An electrical cabinet rides on the back of a robot's turning column and stands on its own shelf. This piece ties it to the column so that it can't rock. One is needed high up and one low down, 300 a year in all.

Take the column's middle line and back face as datum. The column is two steel legs with 5 mm walls, each reaching from 120 to 240 mm beside the middle, with a gap between them. The cabinet has two M10 screws per piece, 200 mm to either side of the middle. Their ends reach 16 mm beyond the cabinet's wall. That wall may stand up to 40 mm off the column. Nothing may stick out beyond the legs' outer sides.

The cabinet weighs about 100 kg. A hard stop of the column throws it sideways with some 400 N. The hall is dusty.

The load is small: 400 N over four screws is 100 N each. What matters is thread, because a 5 mm leg wall has too little for M10.

A flat bar of S235, 40 × 30 mm, sawn to 480 mm, spans both legs and ends flush with their outer sides. It is welded to both. The screws at 200 mm sit over the legs, so their pull doesn't bend the bar across the gap.

The 30 mm thickness comes from the tapped hole. The screws use 16 mm of thread and I give them 20. With the tap's run-out and the drill's point the hole is 27 mm deep, so it stays blind and no dust gets in from behind. The threads are cut after welding, so that heat doesn't shift their spacing.

The model, in CadQuery:

```python
"""Cabinet rail, drawn lying down: x runs across the column from its middle line, and z points away from its back face."""

import cadquery as cq

CABINET_RAIL, CABINET_HOLES = (480, 40, 30), (200, 440)
PITCH = {3: 0.5, 4: 0.7, 5: 0.8, 6: 1, 8: 1.25, 10: 1.5, 12: 1.75, 16: 2}
CORE = {3: 2.5, 4: 3.3, 5: 4.2, 6: 5, 8: 6.8, 10: 8.5, 12: 10.2, 16: 14}


def both(v):
    return (-v, v)


def grid(xs, ys):
    return [(x, y) for x in xs for y in ys]


def tap(body, points, z, size, depth):
    """Blind threads, with the core hole three pitches deeper and the drill's point."""
    core, floor = CORE[size], depth + 3 * PITCH[size]
    thread = (
        cq.Workplane("XZ")
        .polyline([
            (0, 0),
            (size / 2, 0),
            (size / 2, -depth),
            (core / 2, -depth),
            (core / 2, -floor),
            (0, -floor - 0.3 * core),
        ])
        .close()
        .revolve(360, (0, 0), (0, 1))
    )
    for x, y in points:
        body = body.cut(thread.translate((x, y, z)))
    return body


def make_cabinet_rail():
    rail = cq.Workplane("XY").box(*CABINET_RAIL, centered=(True, True, False))
    return tap(rail, grid(both(CABINET_HOLES[0]), [0]), CABINET_RAIL[2], 10, 20)


result = make_cabinet_rail()
```
